A clutch's armature, 3.3 mm thick, hangs on leaf springs 0.76 mm thick, and each needs one permanent joint to it. The datum is the armature's friction face. From that face the 5.2 mm hole is countersunk at 90° to 9.6 mm across. The spring lies on the opposite face, with a hole of 5.2 mm too. The friction face may wear by up to 1 mm, and the joint must never touch the disc it rubs on. Beyond the spring, the pulley's floor is 2.94 mm away from it at rest. Torque loads the joint sideways with 1,050 N, thousands of times, in damp and dust. With three in a clutch, 180,000 are needed a year.

Wear decides the head. It sits at the bottom of the countersink, with its flat face 1 mm below the new friction face, so the disc can't reach it within the allowed wear. That leaves a head 6.8 mm across: a 0.4 mm land, then a 90° cone down to the shank.

The shank is 5 mm thick, and 1,050 N over 19.6 mm² is 54 MPa in shear. C10C is soft enough to head cold and to upset again on assembly, and zinc plating keeps rust off.

On the other side the tail is spread to 8.5 mm across and 1.8 high. The width clamps the thin spring well beyond its hole, and the height leaves 1.1 mm to the pulley's floor. Before setting, the tail is plain shank of the same volume, 1.8 x (8.5 / 5)² = 5.2 mm long.

CAD program (CadQuery, mm):

```python
"""Armature rivet."""

import cadquery as cq

ARMATURE_T = 3.3
SPRING_T = 0.76
RIVET_D = 5
TAIL = (7, 2.1)
SPRING_TAIL = (8.5, 1.8)
COUNTERSINK = 9.6
WEAR = 1


def outline(*corners):
    """A half section through the corners (r, z), in the XZ plane."""
    return cq.Workplane("XZ").polyline(corners).close()


def make_rivet(head, grip, upset, tail_size=TAIL):
    """Head (r, z) about z = 0, shank upward; before it is upset, the tail has the same volume."""
    r, (d, h) = RIVET_D / 2, tail_size
    tail = [(r, grip), (d / 2, grip), (d / 2, grip + h)] if upset else [(r, grip + h * (d / RIVET_D) ** 2)]
    return (
        outline((0, head[0][1]), *head, *tail, (0, tail[-1][1]))
        .revolve(360, (0, 0, 0), (0, 1, 0))
        .faces("<Z or >Z")
        .edges()
        .fillet(0.3)
    )


upset = True

edge = WEAR + 0.4
rim, cone = COUNTERSINK / 2 - edge, (COUNTERSINK - RIVET_D) / 2

result = make_rivet([(rim, WEAR), (rim, edge), (RIVET_D / 2, cone)], ARMATURE_T + SPRING_T, upset, SPRING_TAIL)
```
